The carriage on our glue machine's bridge is pulled by an open toothed belt, and both belt ends meet at the carriage. Design the lower jaw that grips them. One per machine, 60 a year.

Datum: the carriage's back face, its middle, and the toothed side of the belt between its teeth. The belt is HTD 5M in polyurethane, with teeth about 3 mm wide and 2 mm high. It has 5 mm pitch, is 15 mm wide and lies 8 to 23 mm from that face; from the datum up to its back is 2 mm. A fixed clamp, 64 mm long, bears on the back. It offers two M4 threads, 7 mm each side of the middle and 4.5 mm from the carriage's face, so the screws come from below and can't pass through the belt. The motor can pull with 138 N. The beam is 28 mm from the carriage's face, and a switch flag, 12.5 to 27.5 mm to one side of the middle, leaves about 8 mm of room below the datum. The belt gets re-tensioned now and then.

Teeth hold a belt better than friction, so the jaw has twelve grooves at 5 mm pitch, six for each end. The belt's own tension comes on top of the motor's pull. If it is set as high as the pull, one end carries up to 276 N, or 46 N a tooth. Over a tooth's root of 3 x 15 mm that is 1 MPa, which polyurethane bears easily.

Both screws sit to one side of the belt, and a flat jaw would tip away from it. A heel 2 mm high along the carriage side, equal to the belt's height there, turns the jaw into a lever: it rocks on the heel, and the screws between heel and belt close it. Only about a fifth of their force reaches the belt, but that merely has to keep the teeth seated.

It is 64 mm long like the clamp, 5 mm thick, and ends 3 mm short of the beam. The screws' heads reach 9 mm below the datum, but pass 2 mm beside the flag. The grooves, 3 mm wide and 2 mm deep, run out at the far edge and end 6.5 mm from the carriage's face. Their ends are round, so they are full width from 8 mm off that face, where the belt starts. If they stopped 1 mm sooner, they would clear the 4.5 mm screw holes, but the last millimetre of each tooth wouldn't fit. As it is, two of them cut about 0.2 mm into the screw holes, which does no harm. It is milled in two set-ups from 6061-T6.

The model, in CadQuery:

```python
"""X jaw. Rocks on its heel, and two screws draw its grooves into the belt's teeth"""

import cadquery as cq

BELT_PITCH = 5
BELT_T = 2
CLEAR = {3: 3.4, 4: 4.5, 5: 5.5, 6: 6.6, 8: 9}

JAW_GROOVES, JAW_GROOVE = [BELT_PITCH * (k - 5.5) for k in range(12)], (3, 2)  # for six HTD 5M teeth of each belt end
X_JAW_SCREW_Y = 4.5
X_JAW_SCREWS = [(-7, X_JAW_SCREW_Y), (7, X_JAW_SCREW_Y)]
X_CLAMP = (42, 25, 14)
X_JAW_LONG = 64
X_JAW_T = 5
X_GROOVE_END = 8  # the belt's near edge; the grooves are full width from here, and their round ends lie beyond it

body = (
    cq.Workplane("YZ")
    .polyline([(0.2, -X_JAW_T), (X_CLAMP[1], -X_JAW_T), (X_CLAMP[1], 0), (2, 0), (2, BELT_T), (0.2, BELT_T)])
    .close()
    .extrude(X_JAW_LONG / 2, both=True)
)

grooves = (
    cq.Workplane("XY")
    .pushPoints([(x, X_GROOVE_END + 10) for x in JAW_GROOVES])
    .slot2D(20 + JAW_GROOVE[0], JAW_GROOVE[0], 90)
    .extrude(-JAW_GROOVE[1])
)

holes = cq.Workplane("XY").pushPoints(X_JAW_SCREWS).circle(CLEAR[4] / 2).extrude(-X_JAW_T)

result = body.cut(grooves).cut(holes)
```
